Sealed chassis of a robotic mower, 60,000 a year, hosed down outdoors. Datum: ground under the middle of the rear axle, nose toward −y, mm.

- Lid: lands at z 175 on a 4 mm seal squeezed to 3; 16 screws.
- Drives: Ø62 spigots at y 0, z 110, against faces at x ±160, four screws on radius 39; they reach in to x ±36.
- Casters: Ø27.5 sockets at (±127, −440), face z 141, three screws on radius 22; stems push up at z 172.
- Cutting deck: bracket face z 208, screws at x −6 and 82, y −371 and −351. Its two Ø66 motors, at (−62.5, −261) and (92.5, −165), rise to z 193, and its link ears, between x 2 and 74, to z 219.
- Lift rod: Ø10 at (−10, −155). Its lead screw stands at (−10, −123) and its motor at (−40, −123), held by a tower with four screws at z 174.
- Battery: 183 × 35 × 74, from below, at y 60. A hatch with a gasket shuts its bay at z 62, with screws at x ±60, y 30 and 90.
- Main board: 220 × 152.
- Computer: at y −420. Its heat sink, 100 × 52, lies under the floor at (0, −408), where a 40 × 2 O-ring seals it round a Ø34 hole.
- Skirts: against z 146, screws at (±172, −344) and (±172, −154).
- Shell: screws pass up through the rim at (±183, −425) and (±120, 111).
- Bumper: Ø8 guide bolts at x ±70, z 139; buffers at x ±42, z 96, 560 N together.
- Owners lift it by the tail: 310 N.

One moulding has to hold every load path and stay watertight, so I choose glass-filled PP with 3.5 mm walls and 1.5° draft.

The floor lies at z 146 over the deck and drops to z 62 behind it, where the drives need depth. Deck motors, casters and battery get pockets open from below. Motors and casters stay outside the sealed room, which only the motors' leads enter from their pockets. The battery's bay is part of that room: its plug hangs in a 22.6 × 10.6 opening with 0.3 mm of air all round and no seal, so the hatch's gasket must keep the hose's water out.

Screw holes for drives, casters, deck bracket and battery hatch end blind, so they need no seals. Side slides form the drive seats, each with a 20° lead-in for the drive's O-ring. Ribs beside the drives stiffen the seats.

The bumper's guides are slots, 9.3 wide and 8.3 high, which let an 8 mm bolt swing when one corner is struck. Ribbed posts take the buffers' push.

A groove 3 mm deep round the rim holds the seal. The handle is a 135 mm bar moulded onto the tail, cored from above and drained below.

The model, in FreeCAD:

```python
"""Tub."""

import math
import FreeCAD as App
import Part
from FreeCAD import Vector

DRAFT = 1.0
AXLE_Z = 110
SKIRT_Y = -249
SKIRT_SCREW_X = 172
SKIRT_SCREW_Y = 95
GUIDE_X = 70
GUIDE_Z = 139
GUIDE_FRONT = -468
GUIDE_BACK = -442
FEELER_X = 22
FEELER_Y = -459
RAM_X = 42
RAM_Z = 96
RAM_END = -507
BUFFER_D = 20
BUFFER_L = 30
BUFFER_GAP = 2
TUB_WALL, TUB_DRAFT = 3.5, 1.5
TUB_PLAN = [(128, -478, 20), (161, -448, 20), (161, -385, 60), (150, -300, 60), (150, 100, 30)]
RIM_Z, LID_Z, FLANGE, FLOOR_Z, SUMP_Z, SUMP_Y = 172, 175, 15.5, 146, 62, -66
FLOOR_TOP = FLOOR_Z + TUB_WALL
LID_SCREWS = [(55, -489), (161.5, -462.5), (172, -395), (161, -280), (161, -195), (161, -95), (161, 55), (55, 111)]
SHELL_SCREWS = [(183, -425), (120, 111)]
WELL_PLAN = [(-104, -306, 20), (-16, -306, 8), (-16, -380, 10), (92, -380, 10), (92, -216, 8), (134, -216, 20), (134, -124, 20),
             (50, -124, 20), (50, -218, 8), (-104, -218, 20)]
WELL_Z = 222
WELL_GROMMETS = [(-25, -240), (70, -200)]
VENT = (-115, -110)
HANDLE_X, HANDLE_Y, HANDLE_Z = 66, (122, 130), (114, 136)  # at the tail, under the shell's edge
MOTOR_HOLE = 20
PILOT = 3.3
SMALL_PILOT = 2.3
TINY_PILOT = 1.7
CLEAR = 4.8
DRIVE_X = 146
DRIVE_SEAT = 14
DRIVE_SPIGOT = 62
DRIVE_SCREW_R = 39
CORNERS = (45, 135, 225, 315)
CASTER_X = 127
CASTER_Y = -440
SOCKET_SEAT = 141
SOCKET_SCREW_R = 22
SOCKET_EARS = (45, 135, 225)
DOME_Z = 172
LINK_X = 38
LINK_Y = -365
BRACKET_SCREWS = [(LINK_X + side * 44, LINK_Y + dy) for side in (-1, 1) for dy in (-6, 14)]
BRACKET_SEAT, BRACKET_PINS = 208, [(LINK_X + side * 18, LINK_Y + 12) for side in (-1, 1)]
ROD = (-10, -155)
LEAD_SCREW, LIFT_MOTOR = (-10, -123), (-40, -123)
ROD_D = 10
GUIDE_TOP = 171
TOWER_Z = 174
RETAINER_SCREW = 11.5
TOWER_SCREWS = [(15, -112), (15, -165), (-64, -112), (-40, -165)]
GEAR_Z = 163
BAY_Y, BAY_HALF_X, BAY_HALF_Y, BAY_TOP = 60, 93.2, 19.1, 143
BAY_SCREWS = [(x, BAY_Y + dy) for x in (-60, 60) for dy in (-30, 30)]
BOARD_Z = 156
BOARD_Y = -12
BOARD_SIZE = (220, 152)
BOARD_RESTS = (-38, 44)
BOARD_HOLES = [*((x, -68) for x in (-102, 0, 102)), *((x, 68) for x in (-82, 0, 82))]
PACK_PLUG, PACK_PLUG_Z, PACK_PLUG_SCREW = (-60, 9.3), 153, 15  # in the pack's lid and the bay's top
COMPUTER_Y, COMPUTER_HOLES = -420, [(x, y) for x in (-39, 39) for y in (-24, 24)]
SINK_Y = -408
SINK_HOLE = 34
SINK_RING = (40, 2)
SINK_SCREWS = [(x, y) for x in (-26, 26) for y in (-19, 19)]
HALL_SCREW = (7.5, 0)
HALL_PEG = (0, 4.5)
HALL_STAND = 4.5
HALL_PILOT = 5.6
HALL_PLACES = [  # each at its sensor, on the underside of the board
    App.Placement(Vector(x, y, z + HALL_STAND), App.Rotation(Vector(0, 0, 1), angle))
    for x, y, z, angle in (
        (FEELER_X, FEELER_Y - 3, FLOOR_TOP, 0),
        (-FEELER_X, FEELER_Y - 3, FLOOR_TOP, 180),
        (CASTER_X, CASTER_Y, DOME_Z + TUB_WALL, 90),
        (-CASTER_X, CASTER_Y, DOME_Z + TUB_WALL, 90),
    )
]
YZ = App.Placement(Vector(0, 0, 0), App.Rotation(Vector(1, 1, 1), 120)).toMatrix()  # x to y, y to z, z to x
XZ = App.Placement(Vector(0, 0, 0), App.Rotation(Vector(1, 0, 0), 90)).toMatrix()  # y to z, z to -y


def tan(degrees):
    return math.tan(math.radians(degrees))


def polar(radius, degrees):
    return radius * math.cos(math.radians(degrees)), radius * math.sin(math.radians(degrees))


def both_sides(half):
    """Places or corners on the +x side, and their mirror images."""
    return [*half, *((-p[0], *p[1:]) for p in reversed(half))]


def rectangle(x0, x1, y0, y1, r=0):
    return [(x0, y0, r), (x1, y0, r), (x1, y1, r), (x0, y1, r)]


def outline(corners, z=0, grow=0):
    """A closed wire through corners (x, y, radius), anticlockwise, grown outward by grow."""
    edges, turns = [], []
    for k, (x, y, *r) in enumerate(corners):
        here = Vector(x, y, z)
        before = (here - Vector(*corners[k - 1][:2], z)).normalize()
        after = (Vector(*corners[(k + 1) % len(corners)][:2], z) - here).normalize()
        out = Vector(before.y + after.y, -before.x - after.x, 0) * (1 / (1 + before.dot(after)))
        here = here + out * grow
        if r and r[0]:
            hand = math.copysign(1, before.cross(after).z)
            radius, half = max(r[0] + hand * grow, 0.3), before.getAngle(after) / 2
            run = radius * math.tan(half)
            out.normalize()
            turns.append((here - before * run, here - out * (hand * radius * (1 / math.cos(half) - 1)), here + after * run))
        else:
            turns.append((here,))
    for turn, following in zip(turns, turns[1:] + turns[:1]):
        if len(turn) == 3:
            edges.append(Part.Arc(*turn).toShape())
        edges.append(Part.LineSegment(turn[-1], following[0]).toShape())
    return Part.Wire(edges)


def prism(corners, z0, z1, grow=0, draft=DRAFT):
    """The outline at z0, drawn in by the draft toward z1."""
    if not draft:
        return Part.Face(outline(corners, z0, grow)).extrude(Vector(0, 0, z1 - z0))
    return Part.makeLoft([outline(corners, z0, grow), outline(corners, z1, grow - abs(z1 - z0) * tan(draft))], True, True)


def block(x0, x1, y0, y1, z0, z1, r=0, draft=0):
    return prism(rectangle(min(x0, x1), max(x0, x1), min(y0, y1), max(y0, y1), r), z0, z1, draft=draft)


def post(x, y, z0, z1, d, draft=DRAFT):
    """A boss or cored hole along z: d across at z0, narrower toward z1."""
    base, axis, height = Vector(x, y, z0), Vector(0, 0, math.copysign(1, z1 - z0)), abs(z1 - z0)
    if draft:
        return Part.makeCone(d / 2, d / 2 - height * tan(draft), height, base, axis)
    return Part.makeCylinder(d / 2, height, base, axis)


def post_x(y, z, x0, x1, d, draft=DRAFT):
    return post(y, z, x0, x1, d, draft).transformed(YZ)


def along_x(corners, x0, x1, draft=0):
    """An outline in (y, z), drawn from x0 to x1."""
    return prism(corners, x0, x1, draft=draft).transformed(YZ)


def along_y(corners, y0, y1, draft=0):
    """An outline in (x, z), drawn from y0 to y1."""
    return prism(corners, -y0, -y1, draft=draft).transformed(XZ)


def section(corners):
    """A half section in (radius, z), to revolve about z."""
    return Part.Face(outline(corners)).transformed(XZ)


def turned(corners):
    return section(corners).revolve(Vector(0, 0, 0), Vector(0, 0, 1), 360)


def one(shape):
    """The largest solid that an operation left."""
    return max(shape.Solids, key=lambda s: s.Volume)


def hall_seat(place):
    """The boss and peg that carry a Hall board, and the pilot hole of its screw."""
    stands = [post(*HALL_SCREW, 0, -HALL_STAND - 2, 6, -DRAFT), post(*HALL_PEG, 0, -HALL_STAND - 2, 3.6, -DRAFT), post(*HALL_PEG, -1, 2.5, 2, 0)]
    matrix = place.toMatrix()
    return [s.transformed(matrix) for s in stands], post(*HALL_SCREW, 0, -HALL_PILOT, TINY_PILOT, 0).transformed(matrix)


def flange(z0, z1):
    """The rim that tub and lid share, with its ears for the shell's screws."""
    return [prism(both_sides(TUB_PLAN), z0, z1, FLANGE, 0), *(block(side * 170, side * (SHELL_SCREWS[0][0] + 6), SHELL_SCREWS[0][1] - 7, SHELL_SCREWS[0][1] + 7, z0, z1, 4) for side in (1, -1))]


def tub_body(depth):
    """The tub as a block up to its rim, or what lies depth inside it."""
    body = prism(both_sides(TUB_PLAN), LID_Z, SUMP_Z + depth, -depth, TUB_DRAFT)
    body = body.cut(along_x([(-600, 0), (SUMP_Y + 7 + depth, 0), (SUMP_Y + depth, FLOOR_Z + depth, 6 + depth), (-600, FLOOR_Z + depth)], -200, 200))
    return body.cut(tub_hollows(depth))


def tub_hollows(depth):
    """Open from below: the well for the deck's motors and links, the battery bay, the casters' domes and the room over the slotted link."""
    return [prism(WELL_PLAN, FLOOR_Z - 1, WELL_Z + depth, depth, TUB_DRAFT),
            prism(rectangle(-BAY_HALF_X, BAY_HALF_X, BAY_Y - BAY_HALF_Y, BAY_Y + BAY_HALF_Y, 4), SUMP_Z - 1, BAY_TOP + depth, depth),
            prism(rectangle(ROD[0] - 16, ROD[0] + 12, ROD[1] - 12, ROD[1] + 12, 4), FLOOR_Z - 1, 157 + depth, depth),
            *(post(side * CASTER_X, CASTER_Y, FLOOR_Z - 1, DOME_Z + depth, 27.6 + 2 * depth, 0.5) for side in (1, -1))]


def socket_screws():
    return [(side * (CASTER_X + dx), CASTER_Y + dy) for side in (1, -1) for dx, dy in (polar(SOCKET_SCREW_R, a) for a in SOCKET_EARS)]


def skirt_screws():
    return both_sides([(SKIRT_SCREW_X, SKIRT_Y + way * SKIRT_SCREW_Y) for way in (-1, 1)])


def handle_slot():
    return block(3 - HANDLE_X, HANDLE_X - 3, HANDLE_Y[0] + 2.4, HANDLE_Y[1] - 2.4, HANDLE_Z[1] + 1, HANDLE_Z[0] + 3, draft=0.7)


def handle_edge():
    """In (y, z): the rear edge of the handle's cheeks, from the tub's rim down to the bar."""
    return [(TUB_PLAN[-1][1] + FLANGE, RIM_Z - 3), (HANDLE_Y[0], HANDLE_Z[1])]


def handle():
    """A bar with a round underside, and the two cheeks that hang it on the tub's tail."""
    (y0, y1), (z0, z1), wall, (top, low) = HANDLE_Y, HANDLE_Z, TUB_PLAN[-1][1] - 3, handle_edge()
    bar = along_x([(y0 + 0.3, z0, 3.6), (y1 - 0.3, z0, 3.6), (y1, z1), (y0, z1)], -90, 90).common(block(-HANDLE_X - 1.5, HANDLE_X + 1.5, y0 - 5, y1 + 5, z1, z0, draft=0.5))
    cheek = along_x([(wall, z0 - 4), (y0 + 2, z0 + 3), (y0 + 2, z1), low, top, (top[0], RIM_Z - 2), (wall, RIM_Z - 2)], -90, 90)
    return [bar, *(cheek.common(block(side * HANDLE_X - 1.7, side * HANDLE_X + 1.7, wall - 5, y1, RIM_Z - 2, z0 - 4, draft=0.5)) for side in (1, -1))]


plan, seat = both_sides(TUB_PLAN), DRIVE_X + DRIVE_SEAT
mid_wall = tub_body(TUB_WALL / 2)  # ribs end halfway into the walls
solids, holes = handle(), [handle_slot(), *(post(side * 55, sum(HANDLE_Y) / 2, HANDLE_Z[0] - 1, HANDLE_Z[0] + 4, 2.4, 0) for side in (1, -1))]  # the handle drains
for x, y in both_sides(LID_SCREWS):
    solids += [post(x, y, RIM_Z - 1, LID_Z, 8.4, 0), post(x, y, RIM_Z - 1, 159, 8.4)]
    holes += [post(x, y, LID_Z, 161, PILOT, 0)]
for x, y in both_sides(SHELL_SCREWS):
    solids += [post(x, y, RIM_Z - 1, LID_Z, 8.4, 0)]
    holes += [post(x, y, 160, 180, CLEAR, 0)]
for x, y in skirt_screws():
    solids += [block(x - math.copysign(14, x), x + math.copysign(6, x), y - 7, y + 7, RIM_Z - 3, RIM_Z, 4), post(x, y, RIM_Z - 1, FLOOR_Z, 9.4)]
    holes += [post(x, y, FLOOR_Z, 160.5, PILOT, 0), post(x, y, RIM_Z, 162.5, 5)]
for x, y, z in [*((x, y, SOCKET_SEAT) for x, y in socket_screws()), *((x, y, BRACKET_SEAT) for x, y in BRACKET_SCREWS), *((x, y, SUMP_Z) for x, y in BAY_SCREWS)]:
    level = WELL_Z if z == BRACKET_SEAT else max(z, FLOOR_Z if z > SUMP_Z else z)  # blind from below
    solids += [post(x, y, level + 1, z, 8.6), post(x, y, level + 1, max(z + 16.5, level + 2), 8.6)]
    holes += [post(x, y, z, z + 14, PILOT, 0)]
for x, y, floor in [*((x, BOARD_Y + y, FLOOR_Z if y < 0 else BAY_TOP) for x, y in BOARD_HOLES), *((x, COMPUTER_Y + y, FLOOR_Z) for x, y in COMPUTER_HOLES)]:
    solids += [post(x, y, BOARD_Z, floor + 1, 6, -DRAFT)]
    holes += [post(x, y, BOARD_Z, BOARD_Z - 8.4, SMALL_PILOT, 0)]
for x, y in SINK_SCREWS:
    solids += [post(x, SINK_Y + y, FLOOR_Z + 1, BOARD_Z - 0.8, 6.4)]
    holes += [post(x, SINK_Y + y, FLOOR_Z, FLOOR_Z + 7.2, SMALL_PILOT, 0)]
holes += [post(0, SINK_Y, FLOOR_Z, FLOOR_TOP, SINK_HOLE, -DRAFT),
          turned(rectangle(SINK_RING[0] / 2 - 0.2, SINK_RING[0] / 2 + 2.5, FLOOR_Z - 1, FLOOR_Z + 1.5)).translated(Vector(0, SINK_Y, 0))]
for x, y in BRACKET_PINS:  # they find the link bracket before its screws do
    solids += [post(x, y, BRACKET_SEAT - 3, WELL_Z + 1, 4, -0.5), post(x, y, BRACKET_SEAT - 3, BRACKET_SEAT - 7, 4, 15)]
for x, y in TOWER_SCREWS:
    solids += [post(x, y, TOWER_Z, FLOOR_Z + 1, 8, -0.5)]
    holes += [post(x, y, TOWER_Z, FLOOR_TOP + 2, PILOT, 0)]
for place in HALL_PLACES:
    stands, hole = hall_seat(place)
    solids, holes = solids + stands, holes + [hole]
for side in (1, -1):
    solids += [post_x(0, AXLE_Z, side * seat, side * 147, DRIVE_SPIGOT + 6, -DRAFT)]
    holes += [post_x(0, AXLE_Z, side * seat, side * 140, DRIVE_SPIGOT + 0.5, 0.5), post_x(0, AXLE_Z, side * seat, side * (seat - 3), DRIVE_SPIGOT + 2.3, 20)]  # with a lead-in for the O-ring
    for y, z in (polar(DRIVE_SCREW_R, a) for a in CORNERS):
        solids += [post_x(y, AXLE_Z + z, side * seat, side * 147.5, 8.4, -DRAFT), post_x(y * 0.88, AXLE_Z + z * 0.88, side * seat, side * 147.5, 5, -DRAFT)]
        holes += [post_x(y, AXLE_Z + z, side * seat, side * 147.4, PILOT, 0)]
    x = side * GUIDE_X  # the bumper's guide, and the post that its buffer meets
    solids += [along_y([(x - 7.3, GUIDE_Z - 6.8, 6.5), (x + 7.3, GUIDE_Z - 6.8, 6.5), (x + 7.6, FLOOR_Z + 1), (x - 7.6, FLOOR_Z + 1)], GUIDE_FRONT, GUIDE_BACK)]
    ram, face, foot = side * RAM_X, RAM_END + BUFFER_L + BUFFER_GAP, RAM_Z - BUFFER_D / 2 - 1
    brace = along_x([(face, foot - 2), (face + 6, foot - 2), (face + 39, FLOOR_Z + 2), (face, FLOOR_Z + 2)], -60, 60)
    solids += [block(ram - 11, ram + 11, face - 0.4, face + 3.2, FLOOR_Z + 1, foot, draft=0.5),
               *(block(rib - 1.5, rib + 1.5, face + 1, face + 45, FLOOR_Z + 1, foot, draft=0.5).common(brace) for rib in (ram - 7, ram + 7))]
    holes += [along_y(rectangle(x - 4.65, x + 4.65, GUIDE_Z - 4.15, GUIDE_Z + 4.15, 4.1), GUIDE_FRONT - 1, GUIDE_BACK + 1)]  # a slot, for a knock on one corner
    x = side * CASTER_X  # ribs from the caster's dome to the walls, and the lead-in at its mouth
    holes += [post(x, CASTER_Y, FLOOR_Z, FLOOR_Z + 1, 29, 45)]
    solids += [one(block(*plan_, FLOOR_Z + 1, RIM_Z - 4, draft=0.7).common(mid_wall)) for plan_ in ((x - 1.3, x + 1.3, CASTER_Y - 50, CASTER_Y), (x, x + side * 50, CASTER_Y - 1.3, CASTER_Y + 1.3))]
    x, y = PACK_PLUG[0] + side * PACK_PLUG_SCREW, BAY_Y + PACK_PLUG[1]
    solids += [post(x, y, PACK_PLUG_Z, BAY_TOP + 1, 6, -DRAFT)]
    holes += [post(x, y, PACK_PLUG_Z, PACK_PLUG_Z - 8.2, SMALL_PILOT, 0)]
solids += [post(*LIFT_MOTOR, GEAR_Z - 0.6, FLOOR_Z + 1, 8, -DRAFT)]  # it keeps the pinion on its shaft
holes += [post(*LIFT_MOTOR, GEAR_Z, FLOOR_TOP, 4.8)]
solids += [post(*ROD, 158, GUIDE_TOP - 5, 16, 0.5), post(*ROD, 158, GUIDE_TOP, 21, 0.5), post(*LEAD_SCREW, FLOOR_Z + 1, 157, 21.4)]  # the lift rod's guide, and the seat into which the screw's bearing slips
solids += [post(ROD[0] + side * RETAINER_SCREW, ROD[1], 158, GUIDE_TOP, 5.4, 0.5) for side in (1, -1)]
holes += [post(*ROD, 150, GUIDE_TOP, ROD_D + 0.25, 0), post(*ROD, GUIDE_TOP, GUIDE_TOP - 4, 16, 0), post(*ROD, GUIDE_TOP, GUIDE_TOP - 0.8, 16.8, 30),
          *(post(ROD[0] + side * RETAINER_SCREW, ROD[1], GUIDE_TOP, GUIDE_TOP - 6.5, TINY_PILOT, 0) for side in (1, -1)),
          post(*LEAD_SCREW, 157, 152, 16.1, 0), post(*LEAD_SCREW, 157, 156.2, 16.9, 30), post(*LEAD_SCREW, 157, FLOOR_TOP, 13, 0)]
solids += [block(x - 1.1, x + 1.1, -56, BAY_Y - BAY_HALF_Y - 2, SUMP_Z + 1, SUMP_Z + 17, draft=0.7) for x in (-75, -25, 25, 75)]  # ribs in the sump
edge = BOARD_SIZE[0] / 2  # ribs beside the drives stiffen their seats, and carry the main board's side edges
slope = along_y(both_sides([(160, SUMP_Z), (160, AXLE_Z), (edge, BOARD_Z)]), -100, 100).common(mid_wall)
solids += [one(block(side * (edge - 16), side * 160, y - 0.9, y + 0.9, BOARD_Z, SUMP_Z + 1, draft=-0.55).common(slope)) for side in (1, -1) for y in BOARD_RESTS]
solids += [block(-145.6, 145.6, y - 1.1, y + 1.1, SUMP_Z + 1, SUMP_Z + 16, draft=0.7) for y in (-28, 6)]
holes += [post(*VENT, 140, 152, 12, 0),
          block(-11.3, 11.3, -5.3, 5.3, BAY_TOP - 1, BAY_TOP + 4, 2.3).translated(Vector(PACK_PLUG[0], BAY_Y + PACK_PLUG[1], 0)),
          *(post(x, y, WELL_Z - 1, WELL_Z + 4, MOTOR_HOLE, 0) for x, y in WELL_GROMMETS)]

part = tub_body(0)
part = part.multiFuse([one(f.cut(prism(plan, 160, 180, -1.5, 0))) for f in flange(RIM_Z - 3, RIM_Z)])
part = part.fuse(prism(plan, RIM_Z - 1, LID_Z, 6.6, 0).cut(prism(plan, RIM_Z - 1, LID_Z, 4.6, 0)))  # the outer wall of the seal's groove
part = part.cut(tub_body(TUB_WALL))
part = part.fuse(one(tub_hollows(TUB_WALL)[0].common(block(-200, 200, -500, 0, LID_Z - 1, 240))))  # the well rises past the rim
part = part.cut(tub_hollows(0))
part = part.multiFuse(solids)
part = part.cut(holes)

result = part.removeSplitter()
Part.show(result)
```
